- Keeps dropped screws and fingers off the top of a toothed rack, along 750 mm of a robot track. Like guards adjoin it lengthwise.
- Section datum: the outer face of the rack's steel seat (x = 0, positive toward the teeth) and the top of the beam (z = 0).
- Rack: from x = 4 to its tooth tips at x = 28, top at z = 49.
- The pinion runs along the rack. Its teeth reach z = 51 and its hub comes to x = 38; a lubricating wheel's hub comes to x = 36. Two upright plates on the carriage pass at x = 30, from below the rack up to the carriage.
- The carriage passes above at z = 60, the screw heads under its drive at z = 59. On the outer side its parts pass at x = −10.
- The seat offers M4 threads in its outer face at z = 19, at 125, 375 and 625 mm along.
- No load but a hand. Oil mist, dust. 120 a year.

Only 8 mm is free between the pinion's teeth and the screw heads under the drive, so the guard has to be a thin sheet with a flat top. I use 1.9 mm S235 with one bend.

The top's upper face is at z = 55. That leaves 2 mm over the turning teeth and 4 mm under the screw heads. It reaches x = 28, just to the rack's tooth tips, so the rack is covered while the carriage's upright plates still pass 2 mm away and the hubs 8 mm.

The other leg hangs 44 mm down the seat's outer face. Three 4.5 mm holes, 36 mm below the top, meet the M4 threads with 0.25 mm of play either way. That is too little for a row of guards that fill their whole pitch of 750 mm: the powder coat adds some 0.15 mm to every one, so with the first centred on its screws the third would sit 0.3 mm off. The sheet is therefore 749 mm long and stops 0.5 mm short of its pitch at each end. I ask the designer of the adjoining guards for the same 0.5 mm off each end; that leaves 0.85 mm between coated guards, too narrow for a screw or a finger. Button heads keep the outer side within its 10 mm.

Laser cutting and a single bend suit a plain angle in this number. A powder coat protects the sheet.

The model, in CadQuery:

```python
"""Short rack guard.

x = 0 is the outer face of the rack's seat, but z = 0 is the guard's upper face, 55 above the beam's top.
GUARD_TOP and GUARD_SCREW_Z are heights above the floor, where the beam's top is at 190.
"""

import cadquery as cq

SHEET = 1.9

GUARD_TOP, GUARD_W, GUARD_H = 245, 28, 44
SHORT_GUARD_L, GUARD_SCREW_PITCH, GUARD_SCREW_Z = 750, 250, 209
GUARD_SET_BACK = 0.5  # at each end of the guard's pitch, from whose start y and the holes count; leaves room for the powder coat
GUARD_SCREWS = range(GUARD_SCREW_PITCH // 2, SHORT_GUARD_L, GUARD_SCREW_PITCH)

# Sheet along y, bent with an inside radius of one thickness
part = (
    cq.Workplane("XZ", origin=(0, GUARD_SET_BACK, 0))
    .moveTo(-SHEET, -GUARD_H)
    .lineTo(-SHEET, -2 * SHEET)
    .tangentArcPoint((2 * SHEET, 2 * SHEET))
    .lineTo(GUARD_W, 0)
    .lineTo(GUARD_W, -SHEET)
    .lineTo(SHEET, -SHEET)
    .tangentArcPoint((-SHEET, -SHEET))
    .lineTo(0, -GUARD_H)
    .close()
    .extrude(-(SHORT_GUARD_L - 2 * GUARD_SET_BACK))
)

result = (
    part.copyWorkplane(cq.Workplane("YZ"))
    .pushPoints([(y, GUARD_SCREW_Z - GUARD_TOP) for y in GUARD_SCREWS])
    .hole(4.5, SHEET)
)
```
